- Joins eight stator coils of a generator in parallel and leads their current to one terminal. It is then cast in epoxy.
- Datum: the machine's axis, and the top face of another phase's connector below. A third phase's connector begins 7 mm higher. At least 1.5 mm of epoxy must part them.
- The terminal is an upright rod of 24 mm at radius 258, at -45°.
- The coils' ends face inward at radius 319, at -22.5° and every 45° from there. They lie alternately at heights 12 to 22 and 24 to 34.
- The other phases' risers stand at radii 316 to 319, 15° to each side of these ends.
- Outer limit: radius 375.
- Each coil gives 130 A for 15 s.
- 100 a year.

Eight coils round a circle and one terminal inside it suggest a flat ring with a tab. I cut it from 3 mm ETP copper in one piece. The fingers come out of the ring's open middle and are folded up, so there are no joints besides the soldered ones.

In a 7 mm space, 3 mm of copper leaves 2 mm of epoxy on each face. The ring runs from radius 325 to 360, which keeps it 6 mm outside the other phases' risers.

Each finger is 16 mm wide and stands with its outer face at radius 319. All rise to height 34, so one length reaches coils in both layers.

The tab is 38 mm wide, with a 24.1 mm hole for the rod. It carries 8 x 130 = 1,040 A at 9 A/mm², which warms it by about 6 K in 15 s. The ring shares the current both ways, at 5 A/mm².

The model, in OpenSCAD:

```openscad
// Phase connector V. Its lower face lies on z = 0, which is 2 above the brief's datum.
// Its terminal lies on +x; in the machine the part is turned by -45 degrees about z.

$fn = 360;

TEETH = 8;
TERMINAL_R = 258;
RESIN = 2;
COIL_T = 10;
COIL_IN = 319;
LAYER = 12;
RIM_Z = 112;
COIL_Z = 129;
RIM_TOP = COIL_Z + LAYER + COIL_T + RESIN;
CONNECTOR_T = 3;
CONNECTOR_IN = 325;
CONNECTOR_OUT = 360;
CONNECTOR_Z = [for (k = [0:2]) RIM_Z + RESIN + k * (CONNECTOR_T + RESIN)];
TERMINAL_D = 24;
TERMINAL_W = 38;
FINGER_W = 16;

phase = 1;

t = CONNECTOR_T;
top = RIM_TOP - RESIN - CONNECTOR_Z[phase];

function arc(c, r, a0, a1, n = 24) =
    [for (i = [0:n]) let (a = a0 + (a1 - a0) * i / n) c + r * [cos(a), sin(a)]];

// The section of a strip of thickness t, from x0 in to x1 and up to z1, with a bend of inside radius r.
module bent_section(x0, x1, z1, t, r) {
    centre = [x1 + r, t + r];
    polygon(concat(
        [[x0, 0], [x0, t]],
        arc(centre, r, 270, 180),
        [[x1, z1], [x1 - t, z1]],
        arc(centre, r + t, 180, 270)
    ));
}

module finger() {
    rotate([90, 0, 0])
        linear_extrude(FINGER_W, center = true)
            bent_section(CONNECTOR_IN + 5, COIL_IN, top, t, t);
}

module ring() {
    linear_extrude(t)
        difference() {
            union() {
                difference() {
                    circle(r = CONNECTOR_OUT);
                    circle(r = CONNECTOR_IN);
                }
                translate([TERMINAL_R, -TERMINAL_W / 2])
                    square([CONNECTOR_IN + 5 - TERMINAL_R, TERMINAL_W]);
                translate([TERMINAL_R, 0])
                    circle(d = TERMINAL_W);
            }
            translate([TERMINAL_R, 0])
                circle(d = TERMINAL_D + 0.1);
        }
}

union() {
    ring();
    for (k = [0:TEETH - 1])
        rotate([0, 0, (k + 0.5) * 360 / TEETH])
            finger();
}
```
